The upper body of a prosthetic knee also houses its oil damper; from the middle of its front cross axle, y to the rear and z up, that 10 mm axle carries a 16 mm pinion and leaves through glands threaded M18 x 1 in both flanks, while a 16 mm rack piston runs fore and aft at z 11, between y -29 and 17, behind an M18 x 1 front closure. A second 10 mm axle at y 25, z -6 holds a link that needs a 14 mm gap and pushes up on the underside with 7.8 kN, 13.5 mm ahead of that axle; on top, at z 31, a collar's dovetail foot 21.4 mm wide slides 10 mm, while a 5 mm peg below it runs from y 7 to -3, and is wedged by a gib that three M4 screws push from the right. Three needle valves and a 13 mm air chamber, 12.7 mm deep, enter from the left, side links with 22 mm eyes turn 22.5 mm from the middle, oil reaches 130 bar, and 600 are made yearly.

Cylinder, bearings and slide must hold their places to one another, so they share one block of 7075-T6, milled on all six sides. Hard anodising gives the piston a skin to run on. The oil ways are drilled before the bores they cross, so that no drill breaks out into a finished bore.

The body is 38 mm wide. Below the cylinder the front narrows to a round keel of 12.2 mm radius, which leaves 3.1 mm round the closure's seal. That is a thick wall for its radius, and its inside sees 13 × (12.2² + 9.1²) / (12.2² − 9.1²) = 46 N/mm² at full pressure.

A 14 mm slot from below and behind takes the rear link, and the solid underside ahead of it is the stop. A boss on the left flank stands out 5.5 mm to give the air chamber its depth. The M4 screws enter at a round bulge high on the right. Both stand clear of the side links' eyes.

CAD program (CadQuery, mm):

```python
"""Head."""

import math
import cadquery as cq

A = (-10, 184)                            # head to side links
D = (15, 178)                             # head to rear link
AXLE_SEAT = 9.95
LEAD, SMALL_LEAD, EDGE = 0.4, 0.3, 0.5    # lead-in of bores and spigots; chamfer of edges that show
HEAD_HALF, HEAD_FRONT, HEAD_REAR, HEAD_TOP = 19, -36, 21.5, 25
BORE_Z, KEEL_R, V_Z, KEEL_BLEND = 11, 12.2, 10.2, 6
A_BOSS_R, TAIL_R, TAIL_BLEND = 11.5, 9.5, 6
TAPER = ((HEAD_HALF, 17), (17, 35))       # the tail narrows toward the rear: (x, y)
TURRET_FRONT, TURRET_TOP = -21, 31
BULGE_Y, BULGE_R, BULGE_Z = -9, 22.3, 15.3      # on the right flank
BOSS_Z, BOSS_R, BOSS_X = 19.6, 9.2, 24.5        # round boss on the left flank, opposite the bulge; it holds the air chamber
SLOT_HALF, SLOT_FRONT, SLOT_TOP, SLOT_R, SLOT_CLEAR, SLOT_SLOPE_FROM = 7, 14.7, -4, 3, 9, 6.5
PAD_SEAT = 6.8
PAD_SINK = 2
DOVETAIL_HALF, DOVETAIL_H, DOVETAIL_ANGLE, SHIFT = 10.7, 5, 60, 10
LIP_X, LIP_ANGLE, LIP_FOOT = 8.4, 45, -3.8      # the lip is flatter than the foot's flank: the gib bears on it, and the screws only push
ROOT_RELIEF, ROOT_RELIEF_AT = 2.5, ((-9.85, -4.2), (11.4, -4.65))      # (x, z): drilled along both roots of the dovetail, the right one below the screws
WIDE_RELIEF, WIDE_RELIEF_AT, WIDE_RELIEF_L = 3.3, (11.15, -4.9), 32.5      # the right one is wider and lower from the rear to past the middle screw
LOCK_SCREW = (4, 8)
LOCK_Z = -3
LOCK_YS = (-16, -7, 2)
SPOT_FACE, SPOT_FACE_Y = 4.2, LOCK_YS[2]      # level with the flank, for the screw on the rear edge of the bulge
SHIFT_PEG, SHIFT_SLOT_W, SHIFT_SLOT_DEPTH = 5, 6, 2      # a peg on the pyramid's stem runs in a closed slot, so the collar cannot leave the head
BORE, BORE_FROM, BORE_TO = 16, -28, 17
SEAL_GROOVE_W = {1: 1.4, 1.5: 2}          # by cord
RING_THREAD = 18
RING_L = 5.2
RING_SEAL_BORE = 18.2
RING_SEAL_L = 1.7
GLAND_PILOT = 16.5
GLAND_THREAD_L = 6.2
GLAND_DRILLED = 8.8
THREAD_SPARE, FINE_SPARE = 1, 0.7         # tapped beyond the screw's thread, at pitches 1 and 0.5
SMALL_DISC_D = 7.4
SMALL_DISC_H = 1
PORT, EARLY_PORT, EARLY_PORT_END, CUSHION_GAP = 2.8, 1.8, 2, 0.2
PORT_Z = BORE_Z + BORE / 2 + CUSHION_GAP - PORT / 2
VALVES = {"flexion": (-22, 0.9), "heel rise": (-29, 0.25), "extension": (12, 0.6)}
FINE_PITCH = 0.5
VALVE_BORE = 5
VALVE_CHAMBER = 3.8
SEAT = 3
VALVE_BORE_TO, SEAT_AT, SEAT_TO, TIP_ROOM = 7.2, 11.4, 12.2, 12.6      # depths from the left flank
KEEPER_THREAD = 6
KEEPER_THREAD_L = 2.1
KEEPER_L = 3.8
RETURN_AT, CHECK_AT, GALLERY, CROSS_BORE, CROSS_Z = (-9.4, 21.2), (12.6, 20), 4.2, 3, 22      # (x, z) of the two galleries
PLUG_HEAD_H = 1.3
PLUG_SEAL_BORE = 5.6
PLUG_THREAD = 5
PLUG_THREAD_L = 3.2
PLUG_TAPPED = 4.4
BALL = 3.5
BALL_SEAT = 2.5
FILL_AT, FILL_THREAD, FILL_HOLE, FILL_TAPPED, FILL_DRILLED, FILL_DEPTH = (-11.3, 20), 4, 2, 3, 3.75, 6.5     # the bright screw in front: oil goes in here, under vacuum
AIR_BORE = 13
AIR_FLOOR_X = 11.8
AIR_TRAVEL = 4.2
FLOAT_L = 3.6
AIR_CAP_THREAD = 15
AIR_CAP_THREAD_L = 3.4
AIR_CAP_L = BOSS_X - AIR_FLOOR_X - AIR_TRAVEL - FLOAT_L
PYRAMID_Y = -3
STOP_AT = 13.5
CHECK_SPRING = (0.25, 2.9, 12, 10.2, 9)
SIDES = (1, -1)


def rel(point, origin):
    return point[0] - origin[0], point[1] - origin[1]


def polar(origin, angle, along, across=0):
    """The point so far along the direction of angle, and so far to its left."""
    c, s = math.cos(math.radians(angle)), math.sin(math.radians(angle))
    return origin[0] + along * c - across * s, origin[1] + along * s + across * c


def bearing_of(start, end):
    return math.degrees(math.atan2(end[1] - start[1], end[0] - start[0]))


def tangent(first, second):
    """Direction of the line that leaves one circle (u, v, r) for the next, anticlockwise round the outline."""
    return bearing_of(first, second) + math.degrees(math.asin((first[2] - second[2]) / math.dist(first[:2], second[:2])))


def belt(workplane, *circles):
    """Outline drawn anticlockwise round circles (u, v, r): r < 0 for a hollow, 0 for a corner."""
    ways = [tangent(a, b) for a, b in zip(circles, circles[1:] + circles[:1])]
    outline = workplane.moveTo(*polar(circles[0], ways[-1], 0, -circles[0][2]))
    for k, circle in enumerate(circles):
        come, go, after, r = ways[k - 1], ways[k], circles[(k + 1) % len(circles)], circle[2]
        if r:
            sweep = (go - come) % 360 if r > 0 else -((come - go) % 360)
            outline = outline.threePointArc(*(polar(circle, come + sweep * f, 0, -r) for f in (0.5, 1)))
        outline = outline.lineTo(*polar(after, go, 0, -after[2]))
    return outline.close()


def turned(at, along, *points):
    """Solid of revolution about the line from a point along a direction, through (diameter, distance)."""
    profile = cq.Workplane("XZ").polyline([(d / 2, z) for d, z in points]).close()
    return profile.revolve(360, (0, 0, 0), (0, 1, 0)).val().moved(cq.Plane(at, normal=along).location)


def hole(at, along, *steps, lead=LEAD, point=0):
    """Room of a stepped hole: (diameter, depth) from the mouth inward, with a lead-in and a drill's point of that angle."""
    points, depth = [(0, 0), (steps[0][0] + 2 * lead, 0)], lead
    for d, to in steps:
        points += [(d, depth), (d, to)]
        depth = to
    points.append((0, depth + (steps[-1][0] / 2 / math.tan(math.radians(point / 2)) if point else 0)))
    return turned(at, along, *dict.fromkeys(points))


HEAD_D = rel(D, A)
UNDERSIDE = tangent((0, 0, A_BOSS_R), (*HEAD_D, TAIL_R))                 # slope of the head's underside


def head_section():
    """Seen from the front: a rectangle over a V with a round keel, drawn wider than the head."""
    corner = (HEAD_HALF, V_Z, 0)
    slope = tangent((0, BORE_Z, KEEL_R), corner)
    x, z = polar(corner, slope, 6)
    outline = belt(cq.Workplane("XZ"), (0, BORE_Z, KEEL_R), (x, z, 0), (x, HEAD_TOP, 0), (-x, HEAD_TOP, 0), (-x, z, 0))
    return outline.extrude(-HEAD_FRONT)


def head_outline():
    """Seen from the side, behind the keel: the boss of axle A and the tail round axle D."""
    half = HEAD_HALF + 12
    rise = math.sqrt((TAIL_R + TAIL_BLEND + 0.1) ** 2 - (HEAD_REAR + TAIL_BLEND - HEAD_D[0]) ** 2)
    outline = belt(cq.Workplane("YZ", origin=(-half, 0, 0)), (0, 0, A_BOSS_R), (*HEAD_D, TAIL_R),
                   (HEAD_REAR + TAIL_BLEND, HEAD_D[1] + rise, -TAIL_BLEND), (HEAD_REAR, HEAD_TOP, 0), (-A_BOSS_R, HEAD_TOP, 0))
    return outline.extrude(2 * half)


def head_plan():
    (x0, y0), (x1, y1) = TAPER
    return (cq.Workplane("XY", origin=(0, 0, -2 * HEAD_TOP))
            .polyline([(x0, HEAD_FRONT), (x0, y0), (x1, y1), (-x1, y1), (-x0, y0), (-x0, HEAD_FRONT)]).close()
            .extrude(4 * HEAD_TOP))


def flank_x(root, z):
    """Where a flank of the dovetail with that root lies at height z, from the top of the turret."""
    return root - (z + DOVETAIL_H) / math.tan(math.radians(DOVETAIL_ANGLE))


def lip_x(z):
    """Where the face of the right lip lies at height z."""
    return LIP_X - z / math.tan(math.radians(LIP_ANGLE))


SLIDE_FLOOR = TURRET_TOP - DOVETAIL_H
*ROOT_RELIEFS, WIDE_ROOT = [(x, TURRET_TOP + z) for x, z in (*ROOT_RELIEF_AT, WIDE_RELIEF_AT)]
SHIFT_SLOT_Y = PYRAMID_Y - A[0] - SHIFT / 2       # the collar stands at the rear end of its shift
SLOT_PLANE = cq.Plane((0, *polar(HEAD_D, 135, SLOT_CLEAR)), xDir=(1, 0, 0), normal=(0, 1, -1))     # floor of the slot over the rear link's eye
KEEPER_CORE, FILL_CORE = KEEPER_THREAD - FINE_PITCH, FILL_THREAD - FINE_PITCH
KEEPER_CONE = (KEEPER_CORE - VALVE_BORE) / 2      # leads the needle's seal in, and seats the keeper
PLUG_L = PLUG_HEAD_H + SEAL_GROOVE_W[1] + PLUG_THREAD_L


def nested(ball, ring):
    """How far a ball's centre stands off the plane of a round edge that it rests in."""
    return math.sqrt(ball ** 2 - ring ** 2) / 2


BALL_AT = PLUG_L + CHECK_SPRING[4] + nested(BALL, CHECK_SPRING[1] - 2 * CHECK_SPRING[0])
BALL_SEAT_AT = BALL_AT + nested(BALL, BALL_SEAT)
CHECK_L = BALL_SEAT_AT - (GALLERY - BALL_SEAT) / 2 / math.tan(math.radians(59))      # the drill's point leads the ball to its seat
CHECKS = {"front": (CHECK_AT, HEAD_FRONT, 1, SMALL_DISC_H, CHECK_L), "rear": (CHECK_AT, HEAD_REAR, -1, 0, CHECK_L)}
GALLERIES = (*CHECKS.values(), (RETURN_AT, HEAD_REAR, -1, 0, HEAD_REAR - VALVES["heel rise"][0] + 1))


def oil_ways():
    left, across = -HEAD_HALF, (1, 0, 0)
    holes = [hole((0, HEAD_FRONT, BORE_Z), (0, 1, 0), (RING_SEAL_BORE, RING_SEAL_L), (RING_THREAD, RING_L + THREAD_SPARE), (RING_THREAD - 1, BORE_FROM - HEAD_FRONT), lead=SMALL_LEAD),
             hole((0, BORE_FROM, BORE_Z), (0, 1, 0), (BORE, BORE_TO - BORE_FROM)),
             hole((-BOSS_X, BULGE_Y, BOSS_Z), across, (AIR_CAP_THREAD, AIR_CAP_THREAD_L + FINE_SPARE), (AIR_CAP_THREAD - FINE_PITCH, AIR_CAP_L), lead=0),
             hole((AIR_CAP_L - BOSS_X, BULGE_Y, BOSS_Z), across, (AIR_BORE, AIR_TRAVEL + FLOAT_L), lead=SMALL_LEAD),
             hole((-AIR_FLOOR_X, BULGE_Y, CROSS_Z), across, (CROSS_BORE, AIR_FLOOR_X + CHECK_AT[0]), lead=0, point=140),
             hole((CHECK_AT[0], HEAD_FRONT, CHECK_AT[1]), (0, 1, 0), (BALL_SEAT, HEAD_REAR - HEAD_FRONT), lead=0),
             hole((FILL_AT[0], HEAD_FRONT, FILL_AT[1]), (0, 1, 0), (FILL_THREAD, FILL_TAPPED), (FILL_CORE, FILL_DRILLED), lead=0, point=118),
             hole((FILL_AT[0], HEAD_FRONT, FILL_AT[1]), (0, 1, 0), (FILL_HOLE, FILL_DEPTH), lead=0, point=118)]
    for side in SIDES:
        holes.append(hole((side * HEAD_HALF, 0, 0), (-side, 0, 0), (RING_SEAL_BORE, RING_SEAL_L), (RING_THREAD, GLAND_THREAD_L + THREAD_SPARE),
                          (RING_THREAD - 1, GLAND_DRILLED), (GLAND_PILOT, HEAD_HALF), lead=SMALL_LEAD))
    for name, (y, _) in VALVES.items():
        port = (EARLY_PORT, HEAD_HALF - EARLY_PORT_END) if name == "flexion" else (PORT, HEAD_HALF + CHECK_AT[0])      # the other two go on to the check balls
        holes += [hole((left, y, PORT_Z), across, (KEEPER_THREAD, KEEPER_THREAD_L + FINE_SPARE), (KEEPER_CORE, KEEPER_L - KEEPER_CONE), lead=0),
                  hole((left + KEEPER_L - KEEPER_CONE, y, PORT_Z), across, (VALVE_BORE, 1), lead=KEEPER_CONE),
                  hole((left, y, PORT_Z), across, (VALVE_BORE, VALVE_BORE_TO), (VALVE_CHAMBER, SEAT_AT), (SEAT, SEAT_TO), (PORT, TIP_ROOM), lead=0, point=140),
                  hole((left, y, PORT_Z), across, port, lead=0, point=140)]
    for (x, z), face, way, sunk, length in GALLERIES:
        seat = sunk + PLUG_HEAD_H
        holes += [hole((x, face, z), (0, way, 0), (SMALL_DISC_D, seat), lead=0),
                  hole((x, face + way * seat, z), (0, way, 0), (PLUG_SEAL_BORE, SEAL_GROOVE_W[1]), (PLUG_THREAD, SEAL_GROOVE_W[1] + PLUG_TAPPED),
                       (GALLERY, length - PLUG_HEAD_H), lead=SMALL_LEAD, point=118)]
    return holes


def make_head():
    head = head_outline().union(head_section())
    head = head.edges().filter(
        lambda e: abs(e.Center().y + A_BOSS_R) < 0.5 and e.BoundingBox().xlen > 0.1 and e.Center().z < V_Z
        and abs(e.Center().x) < HEAD_HALF and e.Length() < 30).fillet(KEEL_BLEND)
    turret = cq.Workplane("XY", origin=(0, TURRET_FRONT, HEAD_TOP)).box(
        2 * HEAD_HALF, HEAD_REAR - TURRET_FRONT, TURRET_TOP - HEAD_TOP, centered=(True, False, False))
    head = head.union(turret).intersect(head_plan())
    head = head.faces("<Y").edges().chamfer(EDGE)

    chord = math.sqrt(BULGE_R ** 2 - HEAD_HALF ** 2)
    bulge = (cq.Workplane("XY", origin=(0, BULGE_Y, BULGE_Z))
             .moveTo(HEAD_HALF, -chord).threePointArc((BULGE_R, 0), (HEAD_HALF, chord)).close()
             .extrude(TURRET_TOP - BULGE_Z))
    boss = turned((-BOSS_X, BULGE_Y, BOSS_Z), (1, 0, 0),
                  (0, 0), (2 * (BOSS_R - EDGE), 0), (2 * BOSS_R, EDGE), (2 * BOSS_R, BOSS_X - HEAD_HALF), (0, BOSS_X - HEAD_HALF))
    head = head.union(bulge).union(boss)

    # slide for the collar
    slide = (cq.Workplane("XZ", origin=(0, HEAD_REAR, TURRET_TOP))
             .polyline([(lip_x(LIP_FOOT), -DOVETAIL_H), (lip_x(LIP_FOOT), LIP_FOOT), (LIP_X, 0),
                        (-flank_x(DOVETAIL_HALF, 0), 0), (-DOVETAIL_HALF, -DOVETAIL_H)]).close()
             .extrude(2 * HEAD_REAR))
    reliefs = (cq.Workplane("XZ", origin=(0, HEAD_REAR, 0))
               .pushPoints(ROOT_RELIEFS).circle(ROOT_RELIEF / 2).extrude(2 * HEAD_REAR))
    # its ends stop the shift
    shift_slot = (cq.Workplane("XY", origin=(0, SHIFT_SLOT_Y, SLIDE_FLOOR))
                  .rect(SHIFT_SLOT_W, SHIFT + SHIFT_PEG).extrude(-SHIFT_SLOT_DEPTH)
                  .edges("|Z").fillet(SHIFT_PEG / 2))
    head = head.cut(slide).cut(reliefs).cut(shift_slot)

    # slot for the rear link: from below, aslant and from behind
    below = (cq.Workplane("XY", origin=(0, SLOT_FRONT + 20, SLOT_TOP))
             .rect(2 * SLOT_HALF, 40).extrude(-20).edges("|Z").fillet(SLOT_R))
    aslant = (cq.Workplane(SLOT_PLANE).center(0, SLOT_SLOPE_FROM - 20)
              .rect(2 * SLOT_HALF, 40).extrude(40)
              .edges(cq.selectors.ParallelDirSelector(SLOT_PLANE.zDir)).fillet(SLOT_R))
    behind = cq.Workplane("XY", origin=(0, HEAD_REAR, 0)).box(2 * SLOT_HALF, 40, 4 * TURRET_TOP, centered=(True, False, True))
    head = head.cut(below).cut(aslant).cut(behind)

    holes = [hole((0, *polar(HEAD_D, 0, *under_head(STOP_AT, 0))), (0, *polar((0, 0), UNDERSIDE, 0, 1)), (PAD_SEAT, PAD_SINK), lead=0),
             *(hole((side * HEAD_HALF, *HEAD_D), (-side, 0, 0), (AXLE_SEAT, HEAD_HALF), lead=0) for side in SIDES),
             hole((WIDE_ROOT[0], HEAD_REAR, WIDE_ROOT[1]), (0, -1, 0), (WIDE_RELIEF, WIDE_RELIEF_L), lead=0, point=140),
             *(hole((BULGE_R, y, TURRET_TOP + LOCK_Z), (-1, 0, 0), (LOCK_SCREW[0], BULGE_R - LIP_X), lead=0) for y in LOCK_YS),
             hole((BULGE_R, SPOT_FACE_Y, TURRET_TOP + LOCK_Z), (-1, 0, 0), (SPOT_FACE, BULGE_R - HEAD_HALF), lead=0)]
    for room in holes + oil_ways():
        head = head.cut(room)
    return head


def under_head(along, below):
    """From D: so far forward along the head's underside, and so far below it."""
    return polar((0, 0), UNDERSIDE, -along, -TAIL_R - below)


result = make_head()
```
